In a punch press, some tools are turned to any angle by gears on a rotating disc. This gear sits on the central shaft and drives two idlers on opposite sides. Measure heights from the disc's face. The idlers have 104 teeth, module 3, 20° pressure angle, on axes 225 mm from the shaft, with teeth from 3 to 21 mm up; backlash should be about 0.03 mm. The shaft is 35.015 mm in diameter, with a round-ended 10 x 8 key from 1 to 19 mm up whose top lies 20.5 mm from the axis. A ball bearing's inner ring, 43.6 mm across, ends 2 mm below the face, and a circlip on the shaft bears 21 mm above it. A cover lies 25 mm up. The shaft gives at most 240 Nm at 100 rpm, and the gears are greased. We need 240 a year.

The centre distance fixes the teeth: 2 × 225 / 3 − 104 = 46. They run from 3 to 21 mm, the idlers' full width.

If one idler took all the torque, the tooth force would be 240 Nm / 69 mm = 3.5 kN. Over 18 mm of face, with a form factor of 0.4, that is 3480 / (18 × 3 × 0.4) = 161 N/mm² at the root. C45 carries this, and induction hardening protects the flanks from wear.

A 41 mm boss runs down to −2 mm. It rests on the bearing's inner ring only and sets the teeth level with the idlers'. The circlip closes the other side, so no screw is needed.

The blank is turned and hobbed, and the 10 mm keyway is broached to 20.8 from the axis, 0.3 above the key. The bore is ground to 34.96 after hardening, for a firm press on the shaft. Gears are paired in sets to reach the small backlash.

The keyway alone is too weak for the full torque. The key would push with 240 Nm / 17.5 mm = 13.7 kN, on 8 mm between its round ends and 3 mm of height: 13700 / (8 × 3) = 571 N/mm², where C45 yields at about 400. With a bore of 35, the press would be only 0.015 mm and couldn't be relied on to help, so the bore is 34.96. This press of 0.055 mm grips with about 140 N/mm² and, at a friction of 0.1 on the 1800 mm² inside the teeth, holds 0.1 × 140 × 1800 × 17.5 mm = 440 Nm without the key. The shaft's other end must be backed while the gear is pressed on, to spare the bearings.

The model, in build123d:

```python
"""Sun gear."""

from math import acos, atan2, cos, degrees, hypot, pi, radians, sin, tan
from build123d import *

INDEX_BACKLASH = 0.03
INDEX_MODULE = 3
SUN_TEETH = 46
INDEX_FACE = (3, 21)
BORE_D = 34.96  # 0.055 under the shaft: the press carries the torque
KEY_TOP = 20.8
ADD = Mode.ADD
CUT = Mode.SUBTRACT


def both(half):
    return (-half, half)


def polar(r, angle):
    return (r * cos(radians(angle)), r * sin(radians(angle)))


def oblong(us, vs, r=0):
    return [(us[0], vs[0], r), (us[1], vs[0], r), (us[1], vs[1], r), (us[0], vs[1], r)]


def outline(points):
    """The face inside the corners (u, v) or (u, v, radius)."""
    corners, runs = [Vector(p[0], p[1]) for p in points], []
    for k, corner in enumerate(corners):
        r = points[k][2] if len(points[k]) > 2 else 0
        if not r:
            runs.append([corner])
            continue
        back, on = (corners[k - 1] - corner).normalized(), (corners[(k + 1) % len(corners)] - corner).normalized()
        half = acos(back.dot(on)) / 2
        runs.append([corner + back * (r / tan(half)), corner + (back + on).normalized() * (r / sin(half) - r), corner + on * (r / tan(half))])
    edges = []
    for run, following in zip(runs, runs[1:] + runs[:1]):
        if len(run) == 3:
            edges.append(Edge.make_three_point_arc(*run))
        if (following[0] - run[-1]).length > 1e-6:
            edges.append(Edge.make_line(run[-1], following[0]))
    return Face(Wire(edges))


def extent(axis, span):
    low, high = sorted(span)
    return {"x": Plane.YZ.offset(low), "y": Plane.XZ.offset(-high), "z": Plane.XY.offset(low)}[axis], high - low


def prism(axis, span, shape, mode=ADD, spots=((0, 0),)):
    """Extrudes a face, or the outline through a list of corners, at each spot."""
    plane, amount = extent(axis, span)
    with BuildSketch(plane) as section:
        with Locations(*spots):
            add(outline(shape) if isinstance(shape, list) else shape)
    extrude(section.sketch, amount, dir=plane.z_dir, mode=mode)


def block(xs, ys, zs, mode=ADD, r=0):
    prism("z", zs, oblong(xs, ys, r), mode)


def boss(axis, span, d, spots=((0, 0),), mode=ADD):
    plane, amount = extent(axis, span)
    with BuildSketch(plane) as section:
        with Locations(*spots):
            Circle(d / 2)
    extrude(section.sketch, amount, dir=plane.z_dir, mode=mode)


def bore(axis, span, d, spots=((0, 0),)):
    boss(axis, span, d, spots, CUT)


def spur_teeth(module, teeth, backlash=INDEX_BACKLASH):
    """The section of a 20 degree involute gear, with a tooth on +v."""
    pitch_r, pressure = module * teeth / 2, radians(20)
    base_r, tip_r, root_r = pitch_r * cos(pressure), pitch_r + module, pitch_r - 1.25 * module
    nose, deep, fillet_path = 0.2 * module, 1.05 * module, []  # the hob's corner rounds the roots of a pinion
    corner = (pi * module + backlash) / 4 - deep * tan(pressure) - nose / cos(pressure)
    for t in (deep / tan(pressure) * (k / 5) ** 1.5 for k in range(6)):
        u, v = (side * (1 + nose / hypot(t, deep)) for side in (t, deep))
        fillet_path.append((hypot(u, pitch_r - v), 180 / teeth - degrees((corner - t) / pitch_r + atan2(u, pitch_r - v))))
    start = fillet_path[-1][0] if base_r > root_r else root_r
    flank = []
    for r in (start + (tip_r - start) * (k / 4) ** 1.5 for k in range(5)):
        roll = acos(min(base_r / r, 1))
        flank.append((r, degrees((pi * module - backlash) / (4 * pitch_r) + tan(pressure) - pressure - tan(roll) + roll)))
    foot, edges = (fillet_path if start > root_r else flank)[0][1], []
    for at in (90 + 360 * k / teeth for k in range(teeth)):
        rising, falling = [Vector(polar(r, at - a)) for r, a in flank], [Vector(polar(r, at + a)) for r, a in flank[::-1]]
        edges += [Edge.make_spline(rising), Edge.make_three_point_arc(rising[-1], polar(tip_r, at), falling[0]), Edge.make_spline(falling),
                  Edge.make_three_point_arc(*(polar(root_r, at + a) for a in (foot, 180 / teeth, 360 / teeth - foot)))]
        if start > root_r:
            edges += [Edge.make_spline([*(Vector(polar(r, at + s * a)) for r, a in fillet_path[:-1]), end]) for s, end in ((-1, rising[0]), (1, falling[-1]))]
    return Face(Wire(edges))


with BuildPart() as gear:
    prism("z", INDEX_FACE, spur_teeth(INDEX_MODULE, SUN_TEETH))
    boss("z", (-2, INDEX_FACE[0]), 41)
    bore("z", (-2, INDEX_FACE[1]), BORE_D)
    block(both(5), (0, KEY_TOP), (-2, INDEX_FACE[1]), CUT)

result = gear.part
```
